- Sits on the top end of a pole's middle tube, guides the tube that slides out of it, and holds that tube at any height, set by hand without tools.
- Datum: the end of the middle tube.
- Middle tube: 25 mm square, 1.2 mm wall, corner radius 2.4 mm, with a 4.1 mm hole in one face, 7 mm below its end.
- Sliding tube: 20 mm square. Stock tube strays by up to 0.3 mm.
- A plastic sleeve on the sliding tube's foot, 21.9 mm square, must stop under this part. A 6 mm slit runs down its whole length, on the side of the middle tube's hole.
- Loads: 300 N sideways from the sliding tube; 100 N along it.
- Indoors, handled at every set-up.
- 2,400 a year.

Four to a machine makes 2,400 a year of one constant section, which pays for a simple extrusion die. The collar is 6063-T6, sawn to 28 mm.

The section is 33 mm square outside, with a 20.6 mm square bore: 0.6 mm of room for a 20 mm tube that strays by 0.3. The lower 14 mm is milled out to 25.6 mm, to sit over the middle tube. The shoulder this leaves lands on the tube's end, and the narrower bore above stops the 21.9 mm sleeve.

An M4 thread, 7 mm below the tube's end, meets the tube's hole, so one screw keeps the collar on. It is 6 mm long and no longer: its tip stands 0.8 mm inside the tube, where the sleeve's slit passes it, and stays clear of the sliding tube.

The hand clamp works through a corner. One outer corner is cut off by 5 mm, which gives an M6 thumb screw a flat to start on. It pushes the sliding tube into the opposite corner, and so takes up the play in both directions at once. The metal there is nearly 6 mm thick, about one thread diameter.

CAD program (FreeCAD, mm):

```python
"""Upper collar."""

import math

import FreeCAD as App
import Part
from FreeCAD import Vector


def cos(angle):
    return math.cos(math.radians(angle))


TUBES = (30, 25, 20)
COLLAR_L = 28
COLLAR_WALL = 4
COLLAR_PLAY = 0.6
SOCKET_R = 2.1
CLAMP_CHAMFER = 5


def square_bar(width, z, length):
    """A square bar around the z axis, going up from z."""
    return Part.makeBox(width, width, length, Vector(-width / 2, -width / 2, z))


def upright_edges(bar):
    """The four long corner edges of a square bar."""
    return [e for e in bar.Edges if abs(e.CenterOfMass.x) > 1 and abs(e.CenterOfMass.y) > 1]


def seat(point, way):
    """A place whose z axis points along way."""
    return App.Placement(point, App.Rotation(Vector(0, 0, 1), way))


def bore(part, d, depth, places):
    """Round holes in the part, each down from its place."""
    for place in places:
        hole = Part.makeCylinder(d / 2, depth, Vector(0, 0, -depth))
        part = part.cut(hole.transformed(place.toMatrix()))
    return part


def keeper_seat(across, z):
    return seat(Vector(0, across / 2, z - COLLAR_L / 4), Vector(0, 1, 0))


def clamp_seat(r):
    turn = App.Placement(Vector(0, 0, 0), App.Rotation(Vector(0, 0, 1), 45))
    return turn * seat(Vector(0, r, COLLAR_L / 4), Vector(0, 1, 0))


def collar_bars(k):
    """The outside and the bore of the extrusion for the collar on tube k: the bore guides the next tube."""
    outer, inner = TUBES[k] / 2 + COLLAR_WALL, (TUBES[k + 1] + COLLAR_PLAY) / 2

    outside = square_bar(2 * outer, -COLLAR_L / 2, COLLAR_L)
    rounded = [e for e in upright_edges(outside) if not (e.CenterOfMass.x < 0 < e.CenterOfMass.y)]
    outside = outside.makeFillet(5, rounded)
    clamp_corner = [
        e for e in outside.Edges
        if e.CenterOfMass.x < 1 - outer and e.CenterOfMass.y > outer - 1
    ]
    outside = outside.makeChamfer(CLAMP_CHAMFER, clamp_corner)

    inside = square_bar(2 * inner, -COLLAR_L / 2, COLLAR_L)
    inside = inside.makeFillet(1.5, upright_edges(inside))
    return outside, inside


k = 1

half = TUBES[k] / 2 + COLLAR_WALL
outside, inside = collar_bars(k)
piece = outside.cut(inside)

socket = square_bar(TUBES[k] + COLLAR_PLAY, -COLLAR_L / 2, COLLAR_L / 2)
socket = socket.makeFillet(SOCKET_R, upright_edges(socket))
piece = piece.cut(socket)

piece = bore(piece, 4, half, [keeper_seat(2 * half, 0)])
piece = bore(piece, 6, half, [clamp_seat(half / cos(45))])

result = piece.removeSplitter()
Part.show(result)
```
